- Job: form the upper end of a perforated guard round a glass vacuum jar, tie the wall's top together and hold back glass if the jar breaks.
- Datum: the guard's axis and the mesh's upper edge. The mesh is 335 mm in outside diameter, with a plain margin of about 9 mm.
- The jar's dome has a radius of 156 mm; its crown is 7 mm above the datum.
- At one side a lift bar, hollowed to 338 mm diameter, is held by a radial M6 screw 7 mm above the datum. A 6 mm steel pad backs the screw from inside, 12.5 mm high, upward from the datum.
- Load on that screw, with the jar hanging and a hand pushing down on the far handle: (117 N · 0.169 m + 62 N · 0.268 m)/0.4345 m = 84 N, pulling outward.
- People reach over it, so no sharp outer edge.
- 40 a year.

A flat top and an upright rim in one piece need no weld at the corner where hands pass. I have it spun from 1.5 mm 304 sheet over a simple former, which forty a year can pay for; a press tool they could not. The corner has an inside radius of 3 mm, and the outside is polished.

The rim is 338 mm across, so its outside fits the lift bar, and its bore is 335 mm, the same as the mesh. That leaves no play, so the mesh's last seam is welded with the lid already on. It is 25 mm high: 8 mm lap the mesh's plain margin for spot welds, and 17 mm stand above it. That puts the top's underside 8.5 mm above the level of the jar's crown.

One 6.6 mm hole takes the bar's screw. The pad welded behind it spreads 85 N, which would otherwise pull on thin sheet round a screw head.

The 1.5 mm top is spun closed. A bare opening of 180 mm in its middle would lie right over the jar's crown, and broken glass could fly out there, where people reach over. Closing it takes 0.3 kg more steel, which adds 1 N to the screw's 84 N. Whether the closed lid contains broken glass has to be tested.

The part in FreeCAD (millimetres):

```python
"""Guard lid. Spun, with a closed top over the jar's crown; its rim is the guard's upper band.

z = 0 is the rim's lower edge, 8 mm below the mesh's upper edge.
"""

import FreeCAD as App
import Part
from FreeCAD import Vector

GUARD_D = 338
BAND_H = 25
BAND_T = 1.5
LID_R = 3
BAND_SCREW_H = 10
BAND_HOLE = 6.6
LIFT_WAY = 40

SPINE_A = LIFT_WAY + 180


def drum(r, h, rounding):
    """A cylinder standing on z = 0 with its top edge rounded."""
    body = Part.makeCylinder(r, h)
    rim = [e for e in body.Edges if abs(e.CenterOfMass.z - h) < 1e-3]
    return body.makeFillet(rounding, rim)


outside = drum(GUARD_D / 2, BAND_H, LID_R + BAND_T)
inside = drum(GUARD_D / 2 - BAND_T, BAND_H - BAND_T, LID_R)
lid = outside.cut(inside)

screw = Part.makeCylinder(BAND_HOLE / 2, 4, Vector(GUARD_D / 2 - 3, 0, BAND_H - BAND_SCREW_H), Vector(1, 0, 0))
lid = lid.cut(screw.rotated(Vector(0, 0, 0), Vector(0, 0, 1), SPINE_A))

result = lid
Part.show(result)
```
